The belly cover of a mapping drone carries its camera, which looks straight down through a glass window. Cover and camera come out together for cleaning.

Datum: centre of the opening on its seat plane; x forward, y left, z up, in mm.
- Opening 122 × 76, corner radius 10, with a 3 mm ledge.
- Belly line: about 20 below the seat, to be continued by the cover.
- M3 inserts in the seat at x ±56, y ±20.
- Camera: 0.37 kg, body 96 × 54 × 36, centred at y 2, its lower face at z 8. The lens, 48 across and 19 long, points down on the datum axis.
- 1/4-20 thread in the camera's right side, 18 above its lower face.
- Window: 44 across, 2 thick, just below the lens.
- When the parachute opens, 15 g throws the camera upward, away from the cover: 54 N.

100 covers a year, for use on dusty sites.

A single tripod screw in the camera's side would take the whole 54 N off centre. So the screw only places the camera, and two straps hold it down. They pass under two bridges, 20 mm long with 2 mm decks, on which the body rests. Thin piers carry the bridges, and webs run from them across to the rim, so the straps' upward pull presses the rim against the ledge without bending the skin, and doesn't load the cover screws.

A 3 mm side plate, 50 mm wide at its foot and 24 mm at the top, has a 6.8 mm hole for the tripod screw.

The window drops into a 44.6 mm seat from inside and is bonded on a ring round a 38 mm aperture.

Skin, bridges, webs and seat make one piece in sintered PA12, which no simple mould would release. Four bosses take M3 screws, each clamping 9 mm of nylon.

CAD program (build123d, mm):

```python
"""Camera cover, in the aircraft's coordinates: the brief's datum is at (545, 0, -76), with the same axes."""

import functools
import math
from bisect import bisect
from itertools import accumulate
from build123d import *

def sin(angle):
    return math.sin(math.radians(angle))


def cos(angle):
    return math.cos(math.radians(angle))


def tan(angle):
    return math.tan(math.radians(angle))


X, Y, Z = Vector(1, 0, 0), Vector(0, 1, 0), Vector(0, 0, 1)
SIDES = (1, -1)  # left, right
ON = (Align.CENTER, Align.CENTER, Align.MIN)
UNDER = (Align.CENTER, Align.CENTER, Align.MAX)
FAR = 150  # a cut that runs right out of a piece
SEAM = 0.3
BOSS_D = 8
WALL, SKIN = 1.1, 0.9
SHAFT_Z, KEEL = -16, -98
HULL = [(0, 27, 11, SHAFT_Z, -43, 0.5, 0.5), (25, 35, 15, -15, -55, 0.65, 0.55), (72, 50, 22, -12, -76, 0.95, 0.55),
        (124, 68, 26, -8, -96, 1.25, 0.42), (150, 72, 27, -5, KEEL, 1.35, 0.35), (230, 76, 28, 5, KEEL, 1.5, 0.32),
        (340, 75, 33, 13, KEEL, 1.3, 0.32), (440, 72, 37, 13, KEEL, 0.95, 0.32), (500, 69, 34, 6, KEEL, 0.7, 0.34),
        (560, 66, 29, -5, -95, 0.48, 0.37), (640, 63, 28, -8, -89, 0.42, 0.4), (700, 60, 36, -8, -83, 0.5, 0.42),
        (770, 56, 46, -6, -70, 0.55, 0.45), (825, 48, 50, -5, -48, 0.58, 0.5), (878, 40, 47, -4, -40, 0.55, 0.5),
        (920, 34, 33, -4, -37, 0.5, 0.5), (950, 32, 27, -5, -36, 0.5, 0.5)]
NOSE_X = 982
TAIL_JOINT, NOSE_JOINT = 320, 665  # three sections that fit the printer
FRAME = 1.6
ROOT = 150
KINK = 312
APEX, SWEEP = 572, 22
KINK_TRAIL, INNER_TRAIL_SWEEP, OUTER_TRAIL_SWEEP = 171, 12, 10
WING_FOIL = ((0.17, 0.165, 0.06), (0.082, 0.08, 0.07))  # nose, middle and tail weights above and below
BLEND = [(15, 0.55, -11), (42, 0.32, -9), (69, 0.15, -6), (96, 0.05, -3), (123, 0.01, -1), (ROOT, 0, 0)]  # y, swell, droop
SOLID_TRAIL = 16
END_RIB = 2
CAMERA_HATCH = (545, 122, 76, 10, -76)
COVER_SCREWS, COVER_GRIP = [(x, y) for x in (-56, 56) for y in (-20, 20)], 9
CAMERA = (96, 54, 36)
CAMERA_Y = 2
CAMERA_Z = -68
TRIPOD_Z = -50
WINDOW_D, WINDOW_THICK, WINDOW_Z, CRADLE, CRADLE_LENGTH = 44, 2, -90, 3, 50
BRIDGES, BRIDGE_LENGTH, BRIDGE_DECK = [CAMERA_HATCH[0] + x for x in (-37, 37)], 20, 2
ELBOW_LEG = 54
SPIGOT_SHOULDER = 1
TUBE_FROM = ELBOW_LEG + SPIGOT_SHOULDER


def place(origin, z_dir=Z, x_dir=None, side=1):
    """A location; with side -1, its mirror image on the right."""
    origin, z_dir, x_dir = (None if v is None else Vector(v.X, side * v.Y, v.Z) for v in (Vector(origin), z_dir, x_dir))
    return Location(Plane(origin=origin, x_dir=x_dir, z_dir=z_dir))


def lead(y):
    return APEX - y * tan(SWEEP)


def trail(y):
    return KINK_TRAIL - abs(y - KINK) * tan(OUTER_TRAIL_SWEEP if y > KINK else INNER_TRAIL_SWEEP)


def station(y):
    """A plane across the span, drawn in x and z; its normal points to the right."""
    return Plane.XZ.offset(-y)


def eased(rows, count):
    """Rows at even steps, on curves through the given ones that never overshoot."""
    steps = [math.hypot(b[0] - a[0], 2 * max(abs(v - u) for u, v in zip(a[1:5], b[1:5]))) for a, b in zip(rows, rows[1:])]
    rates = [[(v - u) / h for u, v in zip(a, b)] for a, b, h in zip(rows, rows[1:], steps)]
    slopes = [rates[0], *([2 * p * q / (p + q) if p * q > 0 else 0 for p, q in zip(a, b)] for a, b in zip(rates, rates[1:])), rates[-1]]
    run, out = [0, *accumulate(steps)], []
    for i in range(count):
        s = i * run[-1] / (count - 1)
        k = min(bisect(run, s), len(steps)) - 1
        h, t = steps[k], (s - run[k]) / steps[k]
        out.append([(1 + 2 * t) * (1 - t) ** 2 * a + t * (1 - t) ** 2 * h * p + t * t * (3 - 2 * t) * b + t * t * (t - 1) * h * q
                    for a, b, p, q in zip(rows[k], rows[k + 1], slopes[k], slopes[k + 1])])
    return out


@functools.cache
def hull_rows(wall=0):
    """The fuselage's rows with their domed nose; with a wall, those of the room inside."""
    x, half, top, mid, keel, crown, bilge = HULL[-1]
    dome = [(x + (NOSE_X - x) * sin(a), half * cos(a), mid + (top - mid) * cos(a), mid, mid + (keel - mid) * cos(a), crown, bilge)
            for a in (15, 30, 45, 60, 72, 83)]
    rows = eased(HULL + dome, 60)
    if not wall:
        return rows
    room = []
    for before, (x, half, top, mid, keel, crown, bilge), after in zip([rows[0], *rows], rows[:-1], rows[1:]):
        side, above, below = (wall * math.hypot(1, (after[i] - before[i]) / (after[0] - before[0])) for i in (1, 2, 4))
        chine = min(max(2 * crown - 1, 0), 1)
        room.append((x, half - side * (1 + chine / 4), top - above, mid - wall * chine, keel + below, crown, bilge))
    return room


def hull_top(x):
    rows = hull_rows()
    k = bisect([row[0] for row in rows], x)
    (x0, _, z0, *_), (x1, _, z1, *_) = rows[k - 1], rows[k]
    return z0 + (z1 - z0) * (x - x0) / (x1 - x0)


def hull_section(x, half, top, mid, keel, crown, bilge):
    edges = []
    for high, power in ((top - mid, crown), (keel - mid, bilge)):
        fine = [Vector(x, half * cos(a), mid + high * sin(a) ** (2 * power) * (a < 180)) for a in range(181)]
        run = [0, *accumulate((b - a).length for a, b in zip(fine, fine[1:]))]

        def along(share):
            i = min(bisect(run, share * run[-1]), 180) - 1
            return fine[i] + (fine[i + 1] - fine[i]) * ((share * run[-1] - run[i]) / (run[i + 1] - run[i]))

        ends = [(along(1 / 128) - along(0)) * 8, (along(1) - along(127 / 128)) * 8]
        edges.append(Edge.make_spline([along(k / 16) for k in range(17)], ends, parameters=list(range(17)), scale=False))
    return Wire(edges)


@functools.cache
def hull(wall=0):
    return Solid.make_loft([hull_section(*row) for row in hull_rows(wall)])


def foil_height(weights, share):
    """An aerofoil's height over its chord line, in chords, at a share of the chord."""
    nose, middle, tail = weights
    return math.sqrt(abs(share)) * (1 - share) * (nose * (1 - share) ** 2 + 2 * middle * share * (1 - share) + tail * share ** 2)


def foil_side(front, back, y, weights, side, outer, swell=0, lift=(0, 0)):
    """The upper or lower curve of a section: the inside of the skin, or its outside. Swell draws it up toward the spine."""
    chord = front - SKIN - back

    def point(t):
        share = t * t
        x, z = front - SKIN - chord * share, math.copysign(chord, side * t) * foil_height(weights, share)
        z += lift[0] + (lift[1] - lift[0]) * share ** (3 if swell else 1)
        if swell and side > 0:
            z += swell * (hull_top(x) - z) * (1 - (1 - share) ** 10) * (1 - share ** 6)
        return Vector(x, y, z)

    ways = [(point(k / 14 + 1e-4) - point(k / 14 - 1e-4)).normalized() for k in range(1, 14)]
    normals = [X, *(Vector(way.Z, 0, -way.X) * side for way in ways), Z * side]
    return Edge.make_spline([point(k / 14) + normal * (SKIN * outer) for k, normal in enumerate(normals)], parameters=list(range(15)))


def foil(front, back, y, shape, outer, **more):
    upper, lower = (foil_side(front, back, y, weights, side, outer, **more) for weights, side in zip(shape, (1, -1)))
    return Wire([upper, lower, Edge.make_line(upper @ 1, lower @ 1)] if outer else [upper, lower])


def wing_foil(y, outer=True, **more):
    return foil(lead(y), trail(y), y, WING_FOIL, outer, **more)


def wing_planform(start, end):
    """Where a wing is hollow: between its end ribs, ahead of the solid trailing edge."""
    with BuildPart() as planform:
        with BuildSketch():
            Polygon((trail(start) + SOLID_TRAIL, start), (APEX, start), (APEX, end), (trail(end) + SOLID_TRAIL, end), align=None)
        extrude(amount=FAR, both=True)
    return planform.part


@functools.cache
def centre_body(outer=True):
    """Fuselage and wing roots as one shape: the outside, or the room in it."""
    stub = Solid.make_loft([wing_foil(y, outer, swell=swell, lift=(0, droop)) for y, swell, droop in BLEND])
    if not outer:
        stub &= wing_planform(BLEND[0][0] + END_RIB, ROOT - END_RIB)
    return hull(0 if outer else WALL).fuse(stub, stub.mirror(Plane.XZ))


@functools.cache
def stretch(start, end, outer=True):
    return centre_body(outer) & Solid.make_box(end - start, 4 * FAR, 2 * FAR, Plane((start, -2 * FAR, -FAR)))


def hatch_prism(hatch, inset=0, inward=0):
    """A hatch's outline, from its seat (or further in) out through the skin."""
    x, length, width, radius, seat = hatch
    out = math.copysign(1, seat)
    with BuildPart() as prism:
        with BuildSketch(Plane.XY.offset(seat - out * inward)):
            with Locations((x, 0)):
                RectangleRounded(length - 2 * inset, width - 2 * inset, radius - inset)
        extrude(amount=out * 50)
    return prism.part


def cover_screws(hatch):
    return [(hatch[0] + x, y) for x, y in COVER_SCREWS]


def lid(hatch, start, end):
    """A hatch cut from the skin, with a rim that stands on the ledge."""
    with BuildPart() as cover:
        add(stretch(start, end))
        add(hatch_prism(hatch, SEAM), mode=Mode.INTERSECT)
        add(stretch(start, end, False) & hatch_prism(hatch, SEAM + FRAME, 1), mode=Mode.SUBTRACT)
    return cover.part


def lid_bosses(spots, hatch):
    """Screw bosses from a hatch's seat out to its skin."""
    with BuildPart() as bosses:
        with Locations(*[(x, y, hatch[4]) for x, y in spots]):
            Cylinder(BOSS_D / 2 + 0.5, 40, align=ON if hatch[4] > 0 else UNDER)
        add(hull(WALL / 2), mode=Mode.INTERSECT)
    return bosses.part


def belly_cover(hatch):
    with BuildPart() as cover:
        add(lid(hatch, TAIL_JOINT, NOSE_JOINT))
        add(lid_bosses(cover_screws(hatch), hatch))
        with Locations(*[(x, y, hatch[4] - COVER_GRIP) for x, y in cover_screws(hatch)]):
            Cylinder(3.2, 20, align=UNDER, mode=Mode.SUBTRACT)
            Cylinder(1.7, 20, align=ON, mode=Mode.SUBTRACT)
    return cover.part


def along(start, way, y):
    """A pair of locations, left and right; not used for this cover."""
    return [place(start + way * TUBE_FROM + Y * y * side, way, Y.cross(way) * side) for side in SIDES]


x, wall_y = CAMERA_HATCH[0], CAMERA_Y - CAMERA[1] / 2
piers = [bridge + way * (BRIDGE_LENGTH - WALL) / 2 for bridge in BRIDGES for way in (1, -1)]
with BuildPart() as foot:
    with Locations((x, 0, WINDOW_Z + WINDOW_THICK)):
        Cylinder(WINDOW_D / 2 + 4, 20, align=UNDER)
    with Locations((x, wall_y - CRADLE / 2, CAMERA_Z)):
        Box(CRADLE_LENGTH, CRADLE, 40, align=UNDER)
    with Locations(*[(pier, CAMERA_Y, CAMERA_Z) for pier in piers]):
        Box(WALL, CAMERA[1], 40, align=UNDER)
    with Locations(*[(pier, 0, CAMERA_HATCH[4]) for pier in piers]):  # webs that lead the straps' pull to the rim
        Box(WALL, CAMERA_HATCH[2] - FRAME, 40, align=UNDER)
    add(hull(WALL / 2), mode=Mode.INTERSECT)
with BuildPart() as cover:
    add(belly_cover(CAMERA_HATCH))
    add(foot.part)
    with BuildSketch(station(wall_y)):  # the screw only places the camera
        Polygon((x - CRADLE_LENGTH / 2, CAMERA_Z), (x + CRADLE_LENGTH / 2, CAMERA_Z), (x + 12, TRIPOD_Z + 10), (x - 12, TRIPOD_Z + 10), align=None)
        with Locations((x, TRIPOD_Z)):
            Circle(3.4, mode=Mode.SUBTRACT)
    extrude(amount=CRADLE)
    with Locations(*[(bridge, CAMERA_Y, CAMERA_Z) for bridge in BRIDGES]):  # bridges that it is strapped to
        Box(BRIDGE_LENGTH, CAMERA[1], BRIDGE_DECK, align=UNDER)
    with Locations((x, 0, WINDOW_Z)):
        Cylinder((WINDOW_D + 0.6) / 2, WINDOW_THICK + 1, align=ON, mode=Mode.SUBTRACT)
        Cylinder(WINDOW_D / 2 - 3, 20, align=UNDER, mode=Mode.SUBTRACT)

result = cover.part
```
